The lower shell of a six-rotor aircraft keeps spray off its hub and carries the camera gimbals. Origin: the hub's centre; x toward the tail; heights from the shell's underside.

- Four posts with 10 mm shoulders and 6 mm spigots, at x = 75 and −95, y = ±30 mm, clamp the floor against a door's foam gasket.
- A battery of 150 × 90 mm with 3 mm corners, centred at x = −10, leaves downward.
- Four M3 dampers under the floor, at x = −2 and 34, y = ±55 mm, carry 1.9 kg.
- Two 30 mm arms leave at 120° and 240°, 57 mm up. Four 14 mm legs leave sideways at x = ±30 mm, 24 mm up, and are pushed in from outside.
- Camera leads come down at x = −109, y = ±62 mm.
- A converter in its own fairing begins at x = 110 mm.
- A cover above, 378 × 269 mm, has its edge 107 mm up.
- 20 a year; sun and rain.

A bowl with this many openings is easiest to form whole and cut afterwards. ASA sheet is vacuum-formed over a plug, then trimmed and routed. The walls still lean out by about 3° at the rim, so the shell comes off the plug.

It starts from a flat oval floor of 210 × 160 mm, room for posts and dampers, and flares to 300 × 236 mm at a height of 110 mm. That tucks the rim 3 mm up inside the cover. At x = 107 mm the bowl is cut off square, where the converter's fairing takes over.

The wall is 2.5 mm. Posts and gasket squeeze the floor, so it is faced to that size. At rest each damper pulls on it with only about 5 N.

The battery's opening leaves 1.5 mm along the sides and 1.1 mm at the corners. Arms pass 31 mm holes; legs get 20 mm, to give them play as they go in. Two 12 mm holes pass the camera leads.

Without a drain, rain that gets in stands about 3 mm deep on the floor before it runs over the tail edge into the converter's fairing. Two 8 mm holes in the floor at x = −50, y = ±60 mm let it out, between the gasket and the camera leads that run on under the floor. Over 5 mm holes, surface tension would hold back nearly 2 mm of it. The drains still leave 2.5 mm of water on the gasket in the gap round the battery, whose contacts sit 16 mm up.

CAD program (CadQuery, mm):

```python
"""Belly. Here z = 0 lies at the aircraft's feet, 240 mm below the shell's underside."""

import math
import cadquery as cq

UP = (0, 0, 1)
BOTH = (1, -1)


def pattern(x, y, centre=(0, 0)):
    """The four corners of a rectangle that reaches x and y to each side."""
    return [(centre[0] + i * x, centre[1] + j * y) for i in BOTH for j in BOTH]


def polar(radius, angle):
    return radius * math.cos(math.radians(angle)), radius * math.sin(math.radians(angle))


CLEAR = {3: 3.4, 4: 4.5, 5: 5.5, 6: 6.6, 8: 9, 10: 11}
ARM_ANGLES = (0, 120, 240)
ARM_Z = 297
ARM_D = 30
SADDLE = (12, 48, 18)
CENTRE_T = 2
LOWER_Z = ARM_Z - SADDLE[2] - CENTRE_T
BELLY_X, BELLY_WALL, BELLY_DRAFT = -10, 2.5, 0.16  # draft: the share of its flare that is straight
BELLY_BOTTOM, BELLY_RIM = (240, 105, 80), (350, 150, 118)  # height, half length, half width
BELLY_END = 107  # it is trimmed off here, and opens into the tail pod
BELLY_POSTS = pattern(85, 30, (BELLY_X, 0))
POST_SPIGOT = 6
CAMERA_WAYS = ((-109, 62), (-109, -62))
BELLY_DRAINS, BELLY_DRAIN_D = ((-50, 60), (-50, -60)), 8  # outside the gasket; surface tension would hold water over smaller ones
BATTERY = (150, 90, 30)
BATTERY_PLAY = 1.5
LEG_D = 14
LEG_X = 30
LEG_Z = LOWER_Z - 13
GIMBAL_X = 16
DAMPERS = pattern(18, 55)


def drill(body, holes):
    """Cuts holes."""
    for at, along, d, depth in holes:
        mouth = cq.Plane(origin=at, normal=along)
        body = body.cut(cq.Workplane(mouth).circle(d / 2).extrude(depth))
    return body


def ovals(rows, x=0):
    """A solid through level ellipses: height, half length, half width."""
    wires = [
        cq.Wire.makeEllipse(a, b, cq.Vector(x, 0, z), cq.Vector(0, 0, 1), cq.Vector(1, 0, 0))
        for z, a, b in rows
    ]
    return cq.Workplane(obj=cq.Solid.makeLoft(wires))


DAMPER_POINTS = [(GIMBAL_X + x, y) for x, y in DAMPERS]


def belly_rows(wall):
    """A bowl that leaves its flat bottom level and reaches its rim with draft."""
    (z0, a0, b0), (z1, a1, b1) = BELLY_BOTTOM, BELLY_RIM
    shares = [((k / 11) ** 1.5, (1 - BELLY_DRAFT) * (1 - (1 - k / 11) ** 4) + BELLY_DRAFT * (k / 11) ** 1.5) for k in range(12)]
    return [(z0 + wall + (z1 - z0) * up, a0 + (a1 - wall - a0) * out, b0 + (b1 - wall - b0) * out) for up, out in shares]


BELLY_HOLES = [
    *[((*p, BELLY_BOTTOM[0]), UP, POST_SPIGOT + 0.5, BELLY_WALL) for p in BELLY_POSTS],
    *[((*p, BELLY_BOTTOM[0]), UP, CLEAR[3], BELLY_WALL) for p in DAMPER_POINTS],
    *[((*p, BELLY_BOTTOM[0]), UP, 12, 25) for p in CAMERA_WAYS],
    *[((*p, BELLY_BOTTOM[0]), UP, BELLY_DRAIN_D, BELLY_WALL) for p in BELLY_DRAINS],
    *[((*polar(160, angle), ARM_Z), (*polar(-1, angle), 0), ARM_D + 1, 60) for angle in ARM_ANGLES[1:]],
    *[((x, y, LEG_Z - 1), (0, -y, 0), LEG_D + 6, 40) for x, y in pattern(LEG_X, 130)],
]


def make_belly():
    belly = ovals(belly_rows(0), BELLY_X).cut(ovals(belly_rows(BELLY_WALL), BELLY_X))
    beyond_end = cq.Workplane("YZ", origin=(BELLY_END, 0, 0)).rect(400, 1000).extrude(100)
    battery_opening = (
        cq.Workplane("XY", origin=(BELLY_X, 0, BELLY_BOTTOM[0]))
        .box(
            BATTERY[0] + 2 * BATTERY_PLAY,
            BATTERY[1] + 2 * BATTERY_PLAY,
            2 * BELLY_WALL,
            centered=(True, True, False),
        )
        .edges("|Z")
        .fillet(5.5)
    )
    return drill(belly.cut(beyond_end).cut(battery_opening), BELLY_HOLES)


result = make_belly()
```
